Chamber lining of a laboratory refrigerator, backed by poured foam; 12,000 a year. In mm: x from centreline, y behind cabinet face, z above floor.
- Lap 8 behind a steel opening: x ±270, z 69–738, y 0.6.
- Hold 100 L. Leave 30 of foam to the machine recess (behind y 324, below z 226) and back (y 489), 40 to the sides (x ±298) past y 10.
- Carry three shelves, 441 N each, in steps up to 40. Their 6 mm frames clear the walls by 1.5, follow their taper and draw out 185.
- Pass a 5.4 stop peg through each shelf support, y 225.
- Rear wall, y 448: cold plate x ±184, z 330–662; gutter lip below it to y 456, x ±204.
- Rear holes (x, z): Ø4 (±199, 322 and 572), Ø8 (60, 682), Ø14 (−185, 676).
- Step face, y 280: Ø4 (−80, 220), (0, 197); Ø8 (−106, 178).
- Step top, z 262: Ø10 drain, y 426.
- Ceiling: Ø4 (0, y 180), (±80, y 370).
- Ethanol wiping.

One vacuum-formed HIPS skin, about 1.6 mm thick, gives a chamber without seams. It steps over the recess and holds about 118 L: 96 above the step and 24 in front, less 2 for the ledges.

**Ledges.** Ten a side at 32 mm pitch meet the 40 mm limit. Foam fills them from behind and backs them under 441 / 2 = 220.5 N each. The side walls taper 1.05°, so a shelf drawn 185 mm gains 3.4 mm of play a side. Pushed hard over, it leaves 2 × (1.5 + 3.4) = 9.8 mm at the far wall. Ledges 17 mm deep still hold it by 7 mm.

**Release.** The tool leaves forward, rising 1.05°. The ceiling rises 2.1° toward the front, so floor and ledge tops can stay level. Ledge undersides fall 1.83° toward the rear and clear it too.

**Pegs.** The tool cannot form pegs across its pull, so each ledge has a 6.2 mm hole for a separate one.

A niche 8 mm deep takes the gutter's lip.

The part in CadQuery (millimetres):

```python
"""Liner."""

import math
import cadquery as cq

HALF = 298.5
DEPTH = 490
TOP = 819
SHEET = 0.6
SEAM_X = 270
PLINTH_TOP = 69
HEADER_Z = 738
LINER_T, LINER_FLOOR, LINER_CEILING, LINER_REAR, LINER_HALF = 1.6, 82, 724, 448, 241
MOUTH_HALF, MOUTH_DEPTH, LINER_LAP, STEP_Y, STEP_Z = 255, 38, 8, 280, 262
SIDE_DRAFT, PULL_TILT = 1.05, 1.05  # the tool leaves at a slant, so that floor and rib tops stay level
THICK, THIN = 1.11, 1.06  # of the formed sheet, on the side walls and the ribs
RIB_Z, RIB_PITCH, RIBS, RIB_DEPTH, RIB_FRONT, RIB_TAPER, RIB_R = 299, 32, 10, 17, 47, 1.83, 5
PEG_HOLE = 6.2
PEG_Y = 225
PEG_DROP = 6
PEGS = [(PEG_Y, RIB_Z + k * RIB_PITCH - PEG_DROP) for k in range(RIBS)]
FLUTE_PITCH, FLUTES, FLUTE_ZS, FLUTE_R, FLUTE_H = 15.5, 13, (96, 251), 14, 0.7
SLEEVE_D = 8
PORT_D = 14
DRAIN_D = 10
PORT = (-185, 676)
FAN_SLEEVE = (60, 682)
SENSOR_SLEEVE = (-106, 178)
DRAIN_Y = 426
STEP_SCREW = (0, 197)
COVER_ZS = (298, 697)
COVER_SCREW_X, COVER_SCREW_ZS = 199, (322, 572)
COVER_SCREWS = [(s * COVER_SCREW_X, z) for z in COVER_SCREW_ZS for s in (-1, 1)]
FAN_Y = 260
FAN_SCREWS = [(0, -80), (-80, 110), (80, 110)]
SENSOR_BOX = (-80, 220)
GUTTER_HALF = 203.5
GUTTER_Z = COVER_ZS[0] - 0.1
GUTTER_DEPTH = 13
NICHE_HALF, NICHE_DEPTH, NICHE_ZS = GUTTER_HALF + 2.5, 8, (GUTTER_Z - GUTTER_DEPTH - 3.5, GUTTER_Z + 9)


def tan(degrees):
    return math.tan(math.radians(degrees))


def both(half):
    """A symmetric outline from its right half."""
    return half + [(-p[0], *p[1:]) for p in reversed(half)]


def poly(points, r=0, grow=0):
    """A sketch from its corners; a third number is that corner's radius."""
    face = cq.Face.makeFromWires(cq.Wire.makePolygon([cq.Vector(p[0], p[1], 0) for p in points], close=True))
    for u, v, *own in points:
        if radius := own[0] if own else r:
            corner = min(face.Vertices(), key=lambda w: (w.Center() - cq.Vector(u, v, 0)).Length)
            face = face.fillet2D(radius, [corner])
    wire = face.outerWire()
    if grow:
        wire = wire.offset2D(grow, "intersection")[0]
    return cq.Sketch().face(wire)


def rect(u0, u1, v0, v1, r=0, grow=0):
    return poly([(u0 - grow, v0 - grow), (u1 + grow, v0 - grow), (u1 + grow, v1 + grow), (u0 - grow, v1 + grow)], r and r + grow)


def discs(d, places):
    return cq.Sketch().push(places).circle(d / 2)


def prism(axis, start, end, sketch):
    """A sketch in the other two axes, extruded from start to end."""
    plane, side = {"x": ("YZ", 1), "y": ("XZ", -1), "z": ("XY", 1)}[axis]
    return cq.Workplane(plane).workplane(offset=side * start).placeSketch(sketch).extrude(side * (end - start))


def new_edges(body, *sources):
    """The edges of a body that none of the shapes it was made from has."""
    old = [e for source in sources for e in source.Edges()]
    return body.newObject(cq.Compound.makeCompound(body.edges().vals()).cut(*old).Edges())


def wall_x(y):
    return LINER_HALF - y * tan(SIDE_DRAFT)


def ceiling_z(y):
    return LINER_CEILING - y * tan(2 * PULL_TILT)


RIB_TIP = wall_x(PEG_Y) - RIB_DEPTH


def shelf_rib(g):
    """A rib of the right wall. It is deep enough for a shelf that is drawn out along the draft, runs on to the rear wall and thickens toward it"""
    section = poly([(9, 20), (-20, 20), (-20, -5.6), (9, -5.6 - 29 * tan(14))], grow=-THIN * g)
    plan = poly([(8, RIB_FRONT - 13), (8, 470), (-RIB_DEPTH, 470), (-RIB_DEPTH, RIB_FRONT + 1.6 * RIB_DEPTH, 50)], grow=-THIN * g)
    return (
        prism("y", 20, DEPTH, section)
        .rotate((0, 0, 0), (1, 0, 0), -RIB_TAPER)
        .intersect(prism("z", -THIN * g, -40, plan))
        .edges()
        .filter(lambda e: e.Center().x < 0 and e.Length() > 300)
        .fillet(RIB_R - g)
    )


def gutter_niche(g):
    """The gutter reaches in under the cold wall"""
    z0, z1 = NICHE_ZS
    return (
        cq.Workplane("ZX", origin=(0, LINER_REAR - 1, (z0 + z1) / 2))
        .placeSketch(cq.Sketch().rect(z1 - z0 + 2 * g, 2 * (NICHE_HALF + g)).vertices().fillet(6 + g))
        .extrude(NICHE_DEPTH + g + 1, taper=15)
        .faces(">Y")
        .edges()
        .fillet(3 + g)
        .intersect(cq.Workplane("XY").box(HALF, 2 * TOP, 2 * TOP, centered=(False, True, True)))
    )


def chamber(g):
    """The right half of the chamber and the land round its mouth, grown by g."""
    lead, rear = -9, LINER_REAR + 12
    flare = MOUTH_HALF - lead * (MOUTH_HALF - wall_x(MOUTH_DEPTH)) / MOUTH_DEPTH
    side = poly([(lead, LINER_FLOOR, 0), (STEP_Y, LINER_FLOOR), (STEP_Y, STEP_Z), (LINER_REAR, STEP_Z, 12),
                 (LINER_REAR, ceiling_z(LINER_REAR)), (lead, ceiling_z(lead), 0)], 15, g)
    plan = poly(both([(flare, lead), (wall_x(MOUTH_DEPTH), MOUTH_DEPTH, 20), (wall_x(rear), rear)]), grow=THICK * g)
    body = (
        prism("x", 0, HALF, side)
        .intersect(prism("z", 0, TOP, plan))
        .edges()
        .filter(lambda e: e.Center().x > 200 and e.Center().y > 0 and e.Length() < 600)
        .fillet(10 + g)  # round corners
    )
    body = (
        body.union(prism("y", -20, SHEET + g, rect(0, 340, 0, 810)))
        .faces("|Y")
        .filter(lambda f: 0 < f.Center().y < 5)  # the land
        .edges()
        .filter(lambda e: 1 < e.Center().x < HALF and PLINTH_TOP < e.Center().z < HEADER_Z)
        .fillet(7 - g)
    )

    rib = shelf_rib(g).rotate((0, 0, 0), (0, 0, 1), SIDE_DRAFT)
    ribs = [rib.translate((LINER_HALF, 0, RIB_Z + k * RIB_PITCH)).val() for k in range(RIBS)]
    ribbed = body.cut(cq.Workplane("XY").add(ribs))
    ribbed = new_edges(ribbed, body.val(), *ribs).fillet(3.9 + 1.17 * g)

    niche = gutter_niche(g)
    whole = ribbed.union(niche)
    return new_edges(whole, ribbed.val(), niche.val()).filter(lambda e: e.Center().x > 1).fillet(7 - 0.8 * g)


def flutes(g):
    """Beads on the step and the floor; they stop short under the sensor housing and the screw beside it."""
    r, sunk = FLUTE_R - g, FLUTE_R - FLUTE_H

    def bead(start, end):
        profile = poly([(0, start + g), (r, start + g, r - 1), (r, end - g, r - 1), (0, end - g)])
        return cq.Workplane("XZ").placeSketch(profile).revolve(360, (0, 0, 0), (0, 1, 0))

    full, short = bead(*FLUTE_ZS), bead(FLUTE_ZS[0], 163)
    level = bead(MOUTH_DEPTH, STEP_Y + 5).rotate((0, 0, 0), (1, 0, 0), -90).rotate((0, 0, 0), (0, 1, 0), 90)
    xs = [s * (k + 0.5) * FLUTE_PITCH for k in range(FLUTES) for s in (-1, 1)]
    upright = [(short if -130 < x < 15 else full).translate((x, STEP_Y + sunk, 0)).val() for x in xs]
    return upright + [level.translate((x, 0, LINER_FLOOR - sunk)).val() for x in xs]


def lamp_blank():
    """On the right wall; shallow"""
    return prism("z", 627, 685, poly([(wall_x(197) + 0.1, 197), (wall_x(199) - 0.15, 199), (wall_x(320) + 0.1, 320)]))


skin = (
    chamber(LINER_T)
    .intersect(prism("y", SHEET, DEPTH, rect(-SEAM_X, SEAM_X, PLINTH_TOP, HEADER_Z, grow=LINER_LAP)))
    .cut(chamber(0))
)

room = prism("x", -HALF, HALF, rect(0, STEP_Y, LINER_FLOOR, TOP, 15, 0.3)).val()
beads = [flute.intersect(room) for flute in flutes(0)]

part = skin.mirror("YZ", union=True).union(cq.Workplane("XY").add(beads)).union(lamp_blank())

holes = [
    prism("y", LINER_REAR - 1, LINER_REAR + 3, discs(4, COVER_SCREWS)),
    prism("y", LINER_REAR - 1, LINER_REAR + 3, discs(SLEEVE_D + 0.2, [FAN_SLEEVE])),
    prism("y", LINER_REAR - 1, LINER_REAR + 3, discs(PORT_D + 0.2, [PORT])),
    prism("y", STEP_Y - 1, STEP_Y + 3, discs(4, [SENSOR_BOX, STEP_SCREW])),
    prism("y", STEP_Y - 1, STEP_Y + 3, discs(SLEEVE_D + 0.2, [SENSOR_SLEEVE])),
    prism("z", STEP_Z - 3, STEP_Z + 1, discs(DRAIN_D + 0.2, [(0, DRAIN_Y)])),
    prism("x", -RIB_TIP - 5, RIB_TIP + 5, discs(PEG_HOLE, PEGS)),
    prism("z", -1, 3, discs(4, FAN_SCREWS))
    .rotate((0, 0, 0), (1, 0, 0), -2 * PULL_TILT)
    .translate((0, FAN_Y, ceiling_z(FAN_Y))),
]
tools = flutes(LINER_T) + [solid for hole in holes for solid in hole.solids().vals()]

result = part.cut(cq.Workplane("XY").add(tools))
```
